One joint of an underwater snake robot sits in a sealed box, whose lid must keep out water at 0.5 bar, hold a 12 x 20 x 4 mm lip seal for the joint's shaft and lead about 5 W from a servo to wet cloth along the box's flanks. With z on the shaft's axis, the rim lies at z = 25.45 under a soft 2 mm gasket; it is half round at 35 mm radius toward −x and straight at y = ±35 to x = 41.5, with a milled mouth 3 mm further in (4 mm aft), stops at z = 24 on the mouth's edge at (−29.9, ±11.5), (20, ±32) and (33, ±32), and M2.5 inserts at (−25.7, ±18), (12, ±31.4), (37.65, 0) and (37.65, ±25). The servo's top is at z = 15, free round (22.9, −13.2); a gear guard reaches z = 26.5, a fork swings above z = 30 and, from z = 15.25 up, beyond y = ±37.5, and 36 lids are needed a year.

The lid is also the heat path, so it is aluminium 6061, milled and anodised. A post of 14 mm ends 1.1 mm above the servo and squeezes a 1.5 mm soft pad. Two skirts, 1.4 mm thick, hang outside the flanks against the cloth and stay 0.85 mm clear of the fork.

The plate is 2 mm thick, from z = 27 to 29. A 3 mm lip lands on the stops and so sets the gasket's squeeze at 0.45 mm, or 22%. Only the aft screw at y = 0 escapes this: the lip has no aft side and the nearest stop is 32 mm away, so that screw can bow the plate and crush the gasket. It is tightened last, and only until a straightedge lies flat across the lid there. The lip fits the mouth with 0.03 mm a side and centres the seal's seat, which is cut in the same set-up.

Inside the gasket a pocket thins the plate to 1.2 mm, except between post and skirt, where the heat flows. Over 55 x 61 mm the pressure gives about 0.33 × 0.05 × 55² / 1.2² = 35 MPa. Seven countersunk screws keep the top flush under the fork.

The model, in CadQuery:

```python
"""Cover."""

import math
import cadquery as cq

PITCH = 90
SIDE = 70
END = PITCH / 2  # from a joint's axis to either flange face
WALL = 3
BACK_X = 37.5
LIP_T = 3.5
COVER_Z, COVER_T, COVER_LIP, LIP_Z, COVER_POCKET_R, COVER_POCKET_H = 27, 2, 1.5, 24, 27.5, 0.8  # at 5 m the cover sags 0.3 of the 1.3 mm over the gear guard
POST_D = 14
POST_Y = -13.2
HEAT_PAD_GAP = 1.1
SKIRT_T = 1.4
BOSS_D = 7.2
NOSE_BOSS_ANGLE = 35
SIDE_BOSS_X = 12
BACK_BOSS_Y = 25
MOUTH_R = 1.6
PLAY, PILOT_PLAY = 0.25, 0.03  # a side, between sintered faces and between milled ones
LEAD_IN = 0.4
SEAL_OD = 20
SEAL_W = 4
SEAL_BOSS_D = 23.6
SEAL_SHOULDER = 1
SEAL_MOUTH = 16
SEAL_FIT = 0.1
GEAR_MODULE = 1.25
TEETH = 20
CRADLE_T = 5
SERVO_UP = 10
SERVO_Y = 10.1
HALF = SIDE / 2
ROOM = HALF - WALL
COVER_X, COVER_TOP = END - LIP_T - PLAY, COVER_Z + COVER_T
CENTRES = GEAR_MODULE * TEETH
SERVO_X = math.sqrt(CENTRES**2 - SERVO_Y**2)
SERVO_TOP = CRADLE_T + SERVO_UP
POST_Z, SKIRT_Y = SERVO_TOP + HEAT_PAD_GAP, HALF + PLAY + SKIRT_T  # post and skirts end in one plane
UPPER_SEAT_Z = COVER_TOP - SEAL_SHOULDER - SEAL_W
BOSS_AT = HALF - BOSS_D / 2
BOSSES = [(x, side * y) for x, y in ((-BOSS_AT * math.cos(math.radians(NOSE_BOSS_ANGLE)), BOSS_AT * math.sin(math.radians(NOSE_BOSS_ANGLE))), (SIDE_BOSS_X, BOSS_AT), (COVER_X - BOSS_D / 2, BACK_BOSS_Y)) for side in (1, -1)] + [(COVER_X - BOSS_D / 2, 0)]


def base():
    return cq.Workplane("XY", origin=(0, 0, COVER_Z))


def nose_outline(radius, back):
    return (
        base()
        .moveTo(0, radius)
        .lineTo(back, radius)
        .lineTo(back, -radius)
        .lineTo(0, -radius)
        .threePointArc((-radius, 0), (0, radius))
        .close()
    )


def mouth(inset, height):
    """The housing's mouth, inside the wall and the cover's screw bosses."""
    return (
        nose_outline(ROOM - inset, BACK_X - inset)
        .extrude(height)
        .cut(base().pushPoints(BOSSES).circle(BOSS_D / 2 + inset).extrude(height))
        .edges("|Z")
        .filter(lambda corner: abs(corner.Center().x) > 1)
        .fillet(MOUTH_R - inset)
    )


def cover_lip():
    height = LIP_Z - COVER_Z
    return mouth(PILOT_PLAY, height).cut(nose_outline(ROOM - COVER_LIP, END).extrude(height))


def cover_pocket():
    """Lightens the cover inside its gasket, but leaves it whole from the heat post to the nearer skirt."""
    whole = (
        base()
        .center(SERVO_X - POST_D / 2 + HALF, POST_Y + POST_D / 2 - HALF)
        .rect(SIDE + 1, SIDE + 1)
        .extrude(COVER_POCKET_H)
        .edges("|Z")
        .fillet((POST_D + 1) / 2)
    )
    return (
        nose_outline(COVER_POCKET_R, COVER_X - BOSS_D - PLAY)
        .extrude(COVER_POCKET_H)
        .cut(whole)
        .edges("|Z")
        .filter(lambda corner: corner.Center().x > ROOM or (corner.Center().x > 1 and corner.Center().y < 1 - COVER_POCKET_R))
        .fillet(2 * MOUTH_R)
        .cut(base().circle(SEAL_BOSS_D / 2).extrude(COVER_POCKET_H))
    )


cover = (
    nose_outline(SKIRT_Y, COVER_X + HALF - SKIRT_Y)
    .extrude(COVER_T)
    .translate((SKIRT_Y - HALF, 0, 0))
    .faces(">Z")
    .edges()
    .chamfer(LEAD_IN)
)

# the lip is the pilot in the housing's milled mouth
cover = cover.union(cover_lip())

# heat post and skirts
skirt_l = COVER_X + HALF - SKIRT_Y
post = base().center(SERVO_X, POST_Y).circle(POST_D / 2).extrude(POST_Z - COVER_Z)
skirts = (
    base()
    .pushPoints([(COVER_X - skirt_l / 2, side * (SKIRT_Y - SKIRT_T / 2)) for side in (1, -1)])
    .rect(skirt_l, SKIRT_T)
    .extrude(POST_Z - COVER_Z)
)
cover = cover.union(post).union(skirts).cut(cover_pocket())

# the seal's boss, and its seat with a lead-in and a smaller bore beyond it
seal_boss = cq.Workplane("XY", origin=(0, 0, UPPER_SEAT_Z)).circle(SEAL_BOSS_D / 2).extrude(SEAL_W)
seat_r = (SEAL_OD - SEAL_FIT) / 2
seat = (
    cq.Workplane("XZ", origin=(0, 0, UPPER_SEAT_Z))
    .polyline([
        (0, 0),
        (seat_r + LEAD_IN, 0),
        (seat_r, LEAD_IN),
        (seat_r, SEAL_W),
        (SEAL_MOUTH / 2, SEAL_W),
        (SEAL_MOUTH / 2, SEAL_W + 10),
        (0, SEAL_W + 10),
    ])
    .close()
    .revolve(360, (0, 0, 0), (0, 1, 0))
)
cover = cover.union(seal_boss).cut(seat)

cover = (
    cover.copyWorkplane(cq.Workplane("XY", origin=(0, 0, COVER_TOP)))
    .pushPoints(BOSSES)
    .cskHole(2.9, 5.6, 90)  # ISO 10642 M2.5
)

result = cover
```
